One side wall of a crane hoist, please. Datum is the hoist's middle: u forward, v up.

It stands in a skin whose inside measures u = ±136 and v = ±148, with corners cut at 45°. Ahead of u −75 the skin is welded to it; behind, the skin is screwed on and comes off. At u −25, v −30 it holds the drum's bearing housing: an 80 spigot and four M6 screws on a 96 circle. Three fixed 10 mm roller pins pass through it, 91.5 from that centre at 125°, 222° and 345°. Two 12 mm bars at u 75, v 52 and 104 must be free to rise 6. The spring that lifts them hangs outside from an M5 post at u 75, v 130. A key must reach the drum's two rope screws through the wall, 48 and 62 straight below the drum's centre.

Outside hang a servo drive and a safety relay on M4 screws, a circuit board and a microswitch on M3. Their cables pass through in 24 mm grommets. A plastic cover fits over them; its M4 screws come from above and below at u −65 and 15, 22 outside the wall, where its inside is at v = ±148.6.

The drum loads the housing with up to 1.5 kN. Indoors; 200 a year.

Nearly everything here is a hole that must agree with another hole, so I use one S235 plate, 6 thick, with the whole pattern cut or marked by laser in one setting. The 80 seat is bored, because it locates the drum. The M3 threads need 2.5 holes, too fine to cut well in 6 mm plate, so the laser only marks their centres and they are drilled. Six millimetres gives the M6, M5, M4 and M3 screws full threads without nuts.

The cover needs something to screw to. Two lips, 120 wide, are bent outward from the plate's upper and lower edges. They reach 28 beyond the wall's outer face, and their own outer faces lie at v = ±148.4, just inside the cover. Each has two M4 threads. Beside the lips the plate is trimmed to v = ±136.4, where the bends begin.

The bars run in upright slots, 12.5 wide and 18 long, which gives a 12 mm bar its 6 of rise and stops it at both ends. The roller pins get 10.2 holes. Four 24 mm holes take the cable grommets, and two of 6.6 let the key through to the rope screws.

The model, in CadQuery:

```python
"""Drive side, seen from outside: x is u, y runs against v (y = -v), and z points outward from the wall's inner face."""

import math
import cadquery as cq


def circle_of(across, count, start=0):
    """Points evenly spaced on a bolt circle."""
    return [(across / 2 * math.cos(a), across / 2 * math.sin(a)) for a in (math.radians(start + 360 * k / count) for k in range(count))]


def on_circle(radius, *angles):
    return [(radius * math.cos(math.radians(a)), radius * math.sin(math.radians(a))) for a in angles]


def four(x, y):
    return [(-x, -y), (x, -y), (x, y), (-x, y)]


def about(centre, spots):
    return [(centre[0] + x, centre[1] + y) for x, y in spots]


ROPE_D, ROPE_Z = 5, 2642
HOIST_Z = 2550
HOIST = (140, 152, 64, 22)  # half depth, half height, front and rear chamfer
BAND_T = 4
SIDE_T = 6
SIDE_PLAY = 0.2
LIP_U, LIP_W, LIP_L, LIP_V, LIP_SCREWS, LIP_SCREW_OUT = -25, 120, 34, 148.4, (-65, 15), 22
DRUM_AT = (-25, -30)
DRUM_PITCH_D = 150
ROLLER_D = 26
ROLLER_GAP = 1
ROLLERS = about(DRUM_AT, on_circle((DRUM_PITCH_D + ROPE_D + ROLLER_D) / 2 + ROLLER_GAP, 125, 222, 345))
ROLLER_BORE = 10.2
ANCHOR_SCREWS = [(-62, 0), (-48, 0)]
KEY_WAYS, KEY_WAY_D = [(y, x) for x, y in ANCHOR_SCREWS], 6.6  # for the key to the drum's rope screws, with the drum turned so that they lie straight below its centre
HOUSING_D = 80
HOUSING_SCREWS = circle_of(96, 4, 45)
PULLEY = (80, 88, 19.6)
PULLEY_AT = (75, ROPE_Z - HOIST_Z - PULLEY[0] / 2)
BAR_D = 12
BAR_SPACING = 52
BARS = about(PULLEY_AT, [(0, 0), (0, BAR_SPACING)])
SLACK_TRAVEL = 6
SLIDE_W = 28
SLIDE_PLAY = 0.5
SPRING_POST_AT = (PULLEY_AT[0], 130)
SWITCH_HOLES = [(-11.1, 5.15), (11.1, -5.15)]
LEVER_HINGE = (-11.5, 8.4)
LEVER_TOP, LEVER_TOUCH = LEVER_HINGE[1] + 0.9, 12
SLACK_SWITCH_AT = (PULLEY_AT[0] + LEVER_TOUCH, PULLEY_AT[1] - SLIDE_W / 2 - LEVER_TOP)
SLACK_SCREWS = about(SLACK_SWITCH_AT, [(-a, b) for a, b in SWITCH_HOLES])
EAR = 12
DRIVE, DRIVE_AT = (46, 160, 118), (-106, 0)
RELAY, RELAY_AT = (22.5, 96, 115), (37, 66)
BOARD_AT = (79, -47)
BOARD_HOLES = four(40, 40)
WAY_D, WAYS = 24, [(-60, 105), (-26, 105), (8, 105)]
SIGNAL_WAY = (15, -112)


def ears(unit, centre=(0, 0)):
    reach = (unit[1] + EAR) / 2
    return about(centre, [(0, s * reach) for s in (-1, 1)])


def hoist_corners(depth, height, front, rear, inset=0):
    """The hoist's section, anticlockwise from the lower front; inset moves every side inward."""
    u, v, shrink = depth - inset, height - inset, inset * (2 - math.sqrt(2))
    front, rear = front - shrink, rear - shrink
    return [(u - front, -v), (u, front - v), (u, v - front), (u - front, v), (rear - u, v), (-u, v - rear), (-u, rear - v), (rear - u, -v)]


LIP_ROOT = LIP_V - 2 * SIDE_T
DRIVE_SIDE_THREADS = {6: about(DRUM_AT, HOUSING_SCREWS), 5: [SPRING_POST_AT], 4: ears(DRIVE, DRIVE_AT) + ears(RELAY, RELAY_AT), 3: about(BOARD_AT, BOARD_HOLES) + SLACK_SCREWS}
ways = WAYS + [SIGNAL_WAY]
holes = {HOUSING_D: [DRUM_AT], WAY_D: ways, **DRIVE_SIDE_THREADS, KEY_WAY_D: about(DRUM_AT, KEY_WAYS), ROLLER_BORE: ROLLERS}
rise = -1


def spots(points):
    return [(u, rise * v) for u, v in points]


plate = (
    cq.Workplane("XY")
    .polyline(hoist_corners(*HOIST, BAND_T + SIDE_PLAY))
    .close()
    .extrude(SIDE_T)
    .edges("|Z")
    .fillet(BAND_T + 1)
    .intersect(cq.Workplane("XY").box(4 * HOIST[0], 2 * LIP_ROOT, 4 * SIDE_T))
)

lip_inside = (
    cq.Workplane("XY")
    .box(LIP_W, 2 * (LIP_V - SIDE_T), LIP_L, centered=(True, True, False))
    .edges("|X and <Z")
    .fillet(SIDE_T)
    .translate((0, 0, SIDE_T))
)
lip = (
    cq.Workplane("XY")
    .box(LIP_W, 2 * LIP_V, LIP_L, centered=(True, True, False))
    .edges("|X and <Z")
    .fillet(2 * SIDE_T)
    .cut(lip_inside)
    .translate((LIP_U, 0, 0))
)
plate = plate.union(lip)

for d, points in holes.items():
    plate = plate.cut(cq.Workplane("XY").pushPoints(spots(points)).circle(d / 2).extrude(SIDE_T))

plate = plate.cut(
    cq.Workplane("XY")
    .pushPoints(spots(about((0, SLACK_TRAVEL / 2), BARS)))
    .slot2D(BAR_D + SLACK_TRAVEL, BAR_D + SLIDE_PLAY, 90)
    .extrude(SIDE_T)
)

plate = plate.cut(
    cq.Workplane("XZ")
    .pushPoints([(u, SIDE_T + LIP_SCREW_OUT) for u in LIP_SCREWS])
    .circle(4 / 2)  # M4
    .extrude(LIP_V + SIDE_T, both=True)
)

result = plate
```
